The pinion keeps the two jaws of a gripper centred by linking their racks, which pass on opposite sides of it. The racks have module 1.5 teeth at 20 degrees, are 11.8 mm wide, and have their reference lines 13.5 mm from the axis. It swings on a fixed, hardened 12 mm axle in a pocket 31 mm across, between a floor and a lid 15.5 mm apart; the racks lie from 0.4 to 12.2 mm above the floor. Each jaw travels 75 mm. Normally the pinion only evens out the jaws, but when one is blocked each rack pushes with 2.2 kN in the same direction. The pocket is greased and covered, and 40 pinions are made a year.

A reference line 13.5 mm from the axis at module 1.5 means 18 teeth, with a tip circle of 30 mm in the 31 mm pocket. The jaws' travel turns it by 75 / 13.5 rad, or 318 degrees.

One tooth may carry 2,182 N. Over 11.8 mm of face, with a form factor of 0.31, that is about 400 MPa at the root. The pinion is therefore 16MnCr5, turned, hobbed and case-hardened.

Both racks push the same way, so the axle sees 4.4 kN. The bore takes a lined bush 12 × 14 × 12 mm, which then bears 4,364 / (12 × 12) = 30 MPa. The seat is ground to 14 mm and ends at a shoulder that the bush is pressed against. Some 4.6 mm of steel remains between seat and tooth roots.

The teeth are 12 mm wide. A 20 mm hub, 3 mm long, fills the height up to the lid and leaves 0.5 mm of play in all.

The model, in build123d:

```python
"""Pinion."""

import math
from build123d import *

LEAD = 0.5
MODULE, TEETH = 1.5, 18
PRESSURE_ANGLE, BACKLASH = 20, 0.06
PITCH_R, PINION_TIP_D = MODULE * TEETH / 2, MODULE * (TEETH + 2)
PINION_FACE, PINION_L, PINION_HUB_D, PINION_FILLET = 12, 15, 20, 1
AXLE_D = 12
PINION_BORE, PINION_BUSH_L = 14, 12  # the bush bears 20 kN while it swings, against 4.4 when both pistons push on one jaw
PINION_SEAT, PINION_WAY = LEAD + PINION_BUSH_L, AXLE_D + 0.5
DOWN, UP = (Align.CENTER, Align.CENTER, Align.MAX), (Align.CENTER, Align.CENTER, Align.MIN)
WAYS = {"+X": (1, 0, 0), "-X": (-1, 0, 0), "+Y": (0, 1, 0), "-Y": (0, -1, 0), "+Z": (0, 0, 1), "-Z": (0, 0, -1)}


def spots(way, level, points):
    """Points on a face that looks along way; each is given by its other two coordinates."""
    k = "XYZ".index(way[1])
    return [(*p[:k], level, *p[k:]) for p in points]


def on(way, level, points):
    """Places on that face, with z pointing out of it."""
    return [Plane(p, z_dir=WAYS[way]).location for p in spots(way, level, points)]


def drilled(d, depth, lead=0):
    Cylinder(d / 2, depth, align=DOWN, mode=Mode.SUBTRACT)
    if lead:
        Cone(d / 2, d / 2 + lead, lead, align=DOWN, mode=Mode.SUBTRACT)


a = math.radians(PRESSURE_ANGLE)
base, root, tip = PITCH_R * math.cos(a), PITCH_R - 1.25 * MODULE, PINION_TIP_D / 2
half = (MODULE * math.pi / 2 - BACKLASH) / (2 * PITCH_R) + math.tan(a) - a

def flank(r, side):
    roll = math.acos(min(base / r, 1))
    turn = side * (half - math.tan(roll) + roll)
    return r * math.cos(turn), r * math.sin(turn)

with BuildSketch() as tooth:
    with BuildLine():
        for side in 1, -1:
            Polyline((0, 0), flank(base, side))
            Spline(*[flank(base + (tip - base) * (k / 5) ** 2, side) for k in range(6)])
        RadiusArc(flank(tip, 1), flank(tip, -1), tip)
    make_face()
with BuildPart() as pinion:
    with BuildSketch():
        Circle(root)
        with PolarLocations(0, TEETH):
            add(tooth.sketch)
    extrude(amount=PINION_FACE)
    Cylinder(PINION_HUB_D / 2, PINION_L, align=UP)
    fillet(pinion.faces().filter_by(Plane.XY).sort_by(Axis.Z)[1].inner_wires()[0].edges(), PINION_FILLET)
    with Locations(*on("-Z", 0, [(0, 0)])):
        drilled(PINION_BORE, PINION_SEAT, LEAD)
        drilled(PINION_WAY, PINION_L)

result = pinion.part
```
